Under each leg of a pallet stacker two polyurethane rollers run in a rocker, and this part carries one roller between the rocker's two 6 mm side plates. The roller has two 6204 ball bearings, bore 20 mm, with their middles 33 to each side of the roller's centre; bearings and spacers together are 82 long, and the plates have 16 mm holes and must stay parallel at that distance. A roller bears 4.1 kN with a level load and up to 6 kN with an off-centre one, on dry floors; nothing may stand out more than 48 from the centre, since the rocker goes in through a window in the leg. 800 are needed a year.

The axle stands still and the bearings turn, so the bearings' inner rings can slide on and only the plates need a tight fit. The middle is 19.99 mm, a g6 fit in the 20 mm bores. The ends are stepped down to 16.03 and pressed into the plates with 0.03 of interference.

The steps do a second job: they lie 82 mm apart and set the plates' distance, so the rocker needs no screws or spacers of its own. Each end is 6 mm long and finishes flush with its plate, 47 mm from the centre.

At 6 kN each bearing presses with 3 kN, 11 mm inside the plate's middle. That is 33 N·m, or 42 MPa in the 20 mm section, which is easy for C45. Chamfers of 0.5 lead the ends into the plates. It is turned from bar in two set-ups and zinc-plated.

The model, in CadQuery:

```python
"""Roller axle."""

import cadquery as cq

ROCKER_T = 6
ROCKER_X = 41
AXLE_D = 20
AXLE_END_D = 16

AXLE_HALF = [
    (AXLE_D / 2 - 0.005, ROCKER_X - 0.5),
    (AXLE_D / 2 - 0.5, ROCKER_X),
    (AXLE_END_D / 2 + 0.015, ROCKER_X),
    (AXLE_END_D / 2 + 0.015, ROCKER_X + ROCKER_T - 0.5),
    (AXLE_END_D / 2 - 0.5, ROCKER_X + ROCKER_T),
    (0, ROCKER_X + ROCKER_T),
]
ROLLER_AXLE = [(r, -z) for r, z in AXLE_HALF[::-1]] + AXLE_HALF  # g6 under the standing rings of the 6204 bearings; only its ends are pressed

result = cq.Workplane("XZ").polyline(ROLLER_AXLE).close().revolve(360, (0, 0), (0, 1))
```
